Subject: outer skin of a freezer lid.

It forms the lid's top, front and back, and rigid foam poured inside will bond to it. Datum is the centre of the lid's underside. The lid covers a cabinet rim of 890 × 556 mm. Separate caps close the two ends; each adds 6 mm to the length and stands 1 mm proud all round. A plastic panel of 876 × 544 mm closes the underside and needs a ledge to lie on. The foam should be at least 40 mm thick, except over the panel's gasket groove.

Fixings on the back: M5 hinge screws at x = ±261 and ±279, 11.5 and 27.5 mm up; an M12 cable gland at x = 350 and an M4 earth screw at x = 378, both 21 mm up. On the front: 4.2 mm screws at x = -135, 86, 102 and 135, 14 mm up. Plates inside take the screws' pull.

Kitchens and damp garages; 100,000 a year.

Since foam will back the skin and plates take the screws, the sheet can be thin: 0.4 mm galvanised steel DX51D, painted, about 1.8 kg. Paint keeps the damp off its faces only: the coil is painted before it is cut, so the cut edges and the rims of the holes have no paint, and plain steel would rust there in a damp garage. The zinc under the paint protects the edges of so thin a sheet.

Every fold runs along the lid's length. The skin is a plain wrap, open at both ends, with no corners to draw, weld or grind. The caps deal with the ends. It is blanked from coil with its holes already in it, then folded from the edges inward.

It is 879 mm long, which the two caps bring to 891 mm, just over the rim, and 556 mm deep, the same as the rim. Their 1 mm step brings the depth to 558 mm at the ends only; between them a skin of 555 mm would stop 0.5 mm short of the rim's edge at front and back. The gasket sits in the panel, well inside that edge, so this doesn't touch the seal. Two neighbours must suit this depth: the caps' designer is asked to fit them to a skin of 556 mm, and the hinges' designer to set the leaf's face on the lid 0.5 mm nearer the pivot than for a skin of 555 mm, which keeps the lid centred on the rim. A height of 42 mm leaves 41.6 mm for foam. The top edges have a 6 mm radius and the lower ones 2.5 mm. Returns of 15 mm turn in underneath, and the panel overlaps them by 9 mm at front and back.

The model, in FreeCAD:

```python
"""Lid skin."""

import FreeCAD as App
import Part
from FreeCAD import Vector

CAB_H = 742
SHEET = 0.4  # galvanised under its paint, for the cut edges
CLEAR = 4.5
GLAND_XS = (255, 350)
LID_STUD_X = 378
LID_W, LID_D, LID_H, LID_Z = 891, 556, 42, CAB_H + 9.5  # as deep as the rim
LID_TOP_R, LID_LOW_R, LID_RETURN = 6, 2.5, 15
CAP_W = 6
SKIN_W = LID_W - 2 * CAP_W
LID_WIRE_X = GLAND_XS[1]
HANDLE_Z = 14
HANDLE_SCREW_X = 135
LOCK_X = 94
TAB_SCREW_X = 8
FRONT_SCREWS = [-HANDLE_SCREW_X, HANDLE_SCREW_X, LOCK_X - TAB_SCREW_X, LOCK_X + TAB_SCREW_X]
HINGE_X = 270
PIVOT_Z = LID_Z + 0.5
HINGE_SCREW_X = 9
LEAF_ROWS = (11, 27)
HINGE_XS = (-HINGE_X, HINGE_X)


def long_edges(shape, z):
    """The edges along X at height z."""
    return [
        e
        for e in shape.Edges
        if abs(e.tangentAt(e.FirstParameter).x) > 0.99 and abs(e.CenterOfMass.z - z) < 1e-4
    ]


def lid_block(grow):
    """The lid as a solid block, SKIN_W long, its outline grown all round."""
    width = LID_D + 2 * grow
    block = Part.makeBox(SKIN_W, width, LID_H + 2 * grow, Vector(-SKIN_W / 2, -width / 2, -grow))
    block = block.makeFillet(LID_TOP_R + grow, long_edges(block, LID_H + grow))
    return block.makeFillet(LID_LOW_R + grow, long_edges(block, -grow))


opening_w = LID_D - 2 * LID_RETURN
opening = Part.makeBox(SKIN_W, opening_w, 4 * SHEET, Vector(-SKIN_W / 2, -opening_w / 2, -2 * SHEET))
skin = lid_block(0).cut(lid_block(-SHEET)).cut(opening)


def front_hole(x, z, r):
    """A drill through the front sheet."""
    return Part.makeCylinder(r, 2 * SHEET, Vector(x, -LID_D / 2, z), Vector(0, 1, 0))


def back_hole(x, z, r):
    """A drill through the back sheet."""
    return Part.makeCylinder(r, 2 * SHEET, Vector(x, LID_D / 2, z), Vector(0, -1, 0))


holes = [front_hole(x, HANDLE_Z, CLEAR / 2) for x in FRONT_SCREWS]
holes += [
    back_hole(x + s * HINGE_SCREW_X, PIVOT_Z - LID_Z + z, 2.75)
    for x in HINGE_XS
    for s in (-1, 1)
    for z in LEAF_ROWS
]
holes.append(back_hole(LID_WIRE_X, LID_H / 2, 6.25))
holes.append(back_hole(LID_STUD_X, LID_H / 2, CLEAR / 2))

for hole in holes:
    skin = skin.cut(hole)

result = skin
Part.show(result)
```
